Between a welding robot's tilt joint and its turning tool flange sits a body that encloses their bevel gears in grease and leaves a 48 mm conduit free along the flange's axis. From the crossing of the two axes, the flange's bearing (60 x 90 x 13 mm) lies 52 to 65 mm ahead under a cap with eight M4 screws on a 101 mm circle, a 63 mm seal 4 to 9 mm ahead, and the 82 mm bevel ring between them; the tilt hub, with a 56 mm pilot, carries the 51 mm bevel pinion, whose teeth begin 32.6 mm aside, and bears on a face 52 mm aside, held by M5 screws at 34 mm radius that enter 13 mm, and a fixed housing begins 54 mm aside. Peak torques are 130 N m in tilt and 74 N m at the flange, spatter and fume surround it, and 1,000 a year are required.

The two gear axes must cross squarely, so one body carries both sets of seats. It swings at the arm's end, where mass costs most, hence A356, sand-cast and treated to T6.

The front is an octagon. Its flats leave about 7 mm round the 90 mm bearing seat, and its corners give the eight cap screws their metal. Bearing seat, 84 mm gear room and seal seat are bored from the front in one set-up, so the flange runs true in its seal.

The side face is milled 52 mm out, 2 mm clear of the housing, with a 56 mm seat for the hub. Six M5 threads surround it, with a wide gap toward the front. There the gear room comes within 10 mm of the face, and a 13 mm thread would break into it. Behind, only a rounded tail on the hub's side continues, which leaves the conduit free.

The model, in CadQuery:

```python
"""Tilt body."""

from math import cos, hypot, pi, radians, sin, tan
import cadquery as cq

DRAFT, LEAD = 1.5, 0.5
PITCH = {4: 0.7, 5: 0.8}
BEARINGS = {"RB6013": (60, 90, 13)}
SEALS = {"J6 rear seal": (55, 63, 5)}
TIGHT = 0.02
NIP = 0.2  # a clamped bearing ring stands so far proud of its seat, so that the screws close on the ring
TILT_FLATS = 104
TILT_REAR = 1
TILT_FRONT = 65
TILT_FACE = 52
TILT_FLOOR, SEAL_WALL = 9, 35  # the floor of the bevel room, and the wall between its seal and the pinion


def polar(r, angle):
    return r * cos(radians(angle)), r * sin(radians(angle))


def circle_of(pcd, count, start=0):
    return [polar(pcd / 2, start + 360 * k / count) for k in range(count)]


def oblong(x, u0, u1, v0, v1, radius):
    """A rounded rectangle across the X axis."""
    return (
        cq.Workplane("YZ", origin=(x, 0, 0))
        .moveTo(u0 + radius, v0)
        .lineTo(u1 - radius, v0)
        .tangentArcPoint((radius, radius))
        .lineTo(u1, v1 - radius)
        .tangentArcPoint((-radius, radius))
        .lineTo(u0 + radius, v1)
        .tangentArcPoint((-radius, -radius))
        .lineTo(u0, v0 + radius)
        .tangentArcPoint((radius, -radius))
        .close()
    )


def faired(rows, count):
    """Rows at even steps, on curves that pass through the given rows and never overshoot them."""
    steps = [hypot(b[0] - a[0], max(abs(v - u) for u, v in zip(a[1:], b[1:]))) for a, b in zip(rows, rows[1:])]
    rates = [[(v - u) / h for u, v in zip(a, b)] for a, b, h in zip(rows, rows[1:], steps)]
    slopes = [rates[0], *([2 * p * q / (p + q) if p * q > 0 else 0 for p, q in zip(a, b)] for a, b in zip(rates, rates[1:])), rates[-1]]
    out = []
    for i in range(count):
        s, k = i * sum(steps) / (count - 1), 0
        while k < len(steps) - 1 and s > steps[k]:
            s, k = s - steps[k], k + 1
        t, h = s / steps[k], steps[k]
        out.append([(1 + 2 * t) * (1 - t) ** 2 * a + t * (1 - t) ** 2 * h * p + t * t * (3 - 2 * t) * b + t * t * (t - 1) * h * q
                    for a, b, p, q in zip(rows[k], rows[k + 1], slopes[k], slopes[k + 1])])
    return out


def drilling(mouth, spots, d, depth, thread=0, length=0):
    """Drilled holes; with a thread of that size over a length."""
    top = [(d / 2, -length), (thread / 2, -length), (thread / 2, 0)] if thread else [(d / 2, 0)]
    tool = (
        cq.Workplane("XZ")
        .polyline([(0, -depth - d / 2 * tan(radians(20))), (d / 2, -depth), *top, (0, 0)])
        .close()
        .revolve(360, (0, 0, 0), (0, 1, 0))
        .val()
    )
    return mouth.pushPoints(spots).eachpoint(lambda loc: tool.moved(loc), True)


def tapped(mouth, spots, size, length):
    return drilling(mouth, spots, round(size - PITCH[size] + 0.01, 1), length + 2 * PITCH[size], size, length)


face = TILT_FRONT - NIP

# The casting: an octagonal housing, the pad of the hub, and a faired tail behind it
body = (
    cq.Workplane("YZ", origin=(TILT_REAR, 0, 0))
    .transformed(rotate=(0, 0, 22.5))
    .polygon(8, (TILT_FLATS + 4 - 2 * 10) / cos(pi / 8))
    .offset2D(10)
    .extrude(face - TILT_REAR, taper=DRAFT)
)
body = body.union(oblong(TILT_REAR, -TILT_FACE - 4, -20, -46, 46, 5).extrude(44, taper=DRAFT))
sections = [
    oblong(x, -TILT_FACE - 4 + (TILT_REAR - x) / 35, -inner, -wide, wide, 5).val()
    for x, inner, wide in faired(((-45, 33, 9), (-41, 30, 20), (-31, 28, 33), (-18, 27, 41), (-8, 25, 44.5), (TILT_REAR, 20, 46)), 10)
]
body = body.union(cq.Workplane(obj=cq.Solid.makeLoft(sections)))

# The bevel room, with the seats of the bearing and the rear seal
_, outside, width = BEARINGS["RB6013"]
_, seal, seal_depth = SEALS["J6 rear seal"]
bearing = outside - TIGHT / 2
room = (
    cq.Workplane("XY")
    .polyline([
        (TILT_FLOOR - 26, 0),
        (TILT_FLOOR - 26, 57 / 2),
        (TILT_FLOOR - seal_depth, 57 / 2),
        (TILT_FLOOR - seal_depth, seal / 2),
        (TILT_FLOOR - LEAD, seal / 2),
        (TILT_FLOOR, seal / 2 + LEAD),
        (TILT_FLOOR, 84 / 2),
        (TILT_FRONT - width, 84 / 2),
        (TILT_FRONT - width, bearing / 2),
        (face - LEAD, bearing / 2),
        (face, bearing / 2 + LEAD),
        (face, 0),
    ])
    .close()
    .revolve(360, (0, 0, 0), (1, 0, 0))
)
body = body.cut(room)

# The hub face, its seat, the groove in the seal wall and the O-ring groove
hub = cq.Workplane("XZ", origin=(0, -TILT_FACE, 0))
body = body.cut(hub.center(11, 0).rect(118, 100).extrude(6))
hub_seat = (
    cq.Workplane("XY")
    .polyline([
        (0, -TILT_FACE),
        (56 / 2 + LEAD, -TILT_FACE),
        (56 / 2, -TILT_FACE + LEAD),
        (56 / 2, -SEAL_WALL),
        (0, -SEAL_WALL),
    ])
    .close()
    .revolve(360, (0, 0, 0), (0, 1, 0))
)
body = body.cut(hub_seat)
body = body.cut(cq.Workplane("XZ", origin=(0, -SEAL_WALL, 0)).circle(24).circle(16).extrude(-3))
body = body.cut(cq.Workplane("XZ", origin=(0, -TILT_FACE, 0)).circle(79.5 / 2).circle(75.5 / 2).extrude(-1.2))

# Threads for the cap screws and the ring screws
body = body.cut(tapped(cq.Workplane("YZ", origin=(face, 0, 0)), circle_of(101, 8, 22.5), 4, 16 - (8 + NIP) + 2 * PITCH[4]))
body = body.cut(tapped(cq.Workplane("XZ", origin=(0, -TILT_FACE, 0)), [polar(34, a) for a in range(60, 301, 48)], 5, 40 - 27 + 2 * PITCH[5]))

# The wrist port, closed by an M8 plug
body = body.cut(drilling(cq.Workplane("ZX", origin=(32, 54, 0)), [(0, 0)], 6.8, 18, 8, 15))

# One of the two dots that stand in line when an axis is at zero
body = body.cut(drilling(cq.Workplane("ZX", origin=(-39, -28.5, 0)), [(0, 0)], 2.5, 2))

result = body
```
